- Divides a storage module under a bed lengthwise: closed rooms in front, open shelves behind. It also keeps the module from leaning along the bed.
- It stands upright between a bottom and a top, 234 mm apart.
- Its ends face an upright and an end panel, 989 mm apart. The end panel is pushed on last.
- Dividers come up to both its faces near mid-length.
- Top and bottom are screwed together through the other uprights, so they can't part once the module is built.
- The sleeper's weight comes down those uprights, not here. Boxes may knock against it.
- Indoors, dry; no edge is seen. One to a module, 10,000 a year.

With no share of the sleeper's weight planned for it, this can be the thinner 15 mm faced particleboard. The shop saws it to 987 x 234 mm and drills its edges. No edge shows, so none is banded.

Its length leaves 1 mm of play at each end. Without that, a board cut slightly long would hold the end panel off its joints.

Two 8 mm dowels in the upper edge and two in the lower, 320 mm either side of the middle, locate it. Set that far apart, they let the board work as a stiff web between top and bottom when the module is pushed lengthwise. Their holes are 20 mm deep in the middle of the thickness, with 3.5 mm of board on each side.

It has no screws: top and bottom are already held together, and they shut it in.

The model, in CadQuery:

```python
"""Partition."""

import cadquery as cq

LENGTH = 2050
BOARD = 18
THIN = 15  # bottoms and partitions
INSIDE_L = LENGTH - 2 * BOARD
MODULE_L = INSIDE_L / 2
FLOOR_Z, TOP_Z = 23, 275  # upper faces of bottom and top
ROOM_H = TOP_Z - BOARD - FLOOR_Z
PLAY = 1  # at the partition's ends and faces
PARTITION_L = MODULE_L - BOARD - 2 * PLAY
DOWEL_D = 8
EDGE_DEPTH = 20
PARTITION_DOWEL_AT = (320,)

dowels = [(side * x, 0) for x in PARTITION_DOWEL_AT for side in (-1, 1)]

partition = (
    cq.Workplane("XY", origin=(0, 0, -THIN))
    .box(PARTITION_L, ROOM_H, THIN, centered=(True, True, False))
    .faces("<Y")
    .workplane(centerOption="CenterOfBoundBox")
    .pushPoints(dowels)
    .hole(DOWEL_D, EDGE_DEPTH)
    .faces(">Y")
    .workplane(centerOption="CenterOfBoundBox")
    .pushPoints(dowels)
    .hole(DOWEL_D, EDGE_DEPTH)
)

result = partition
```
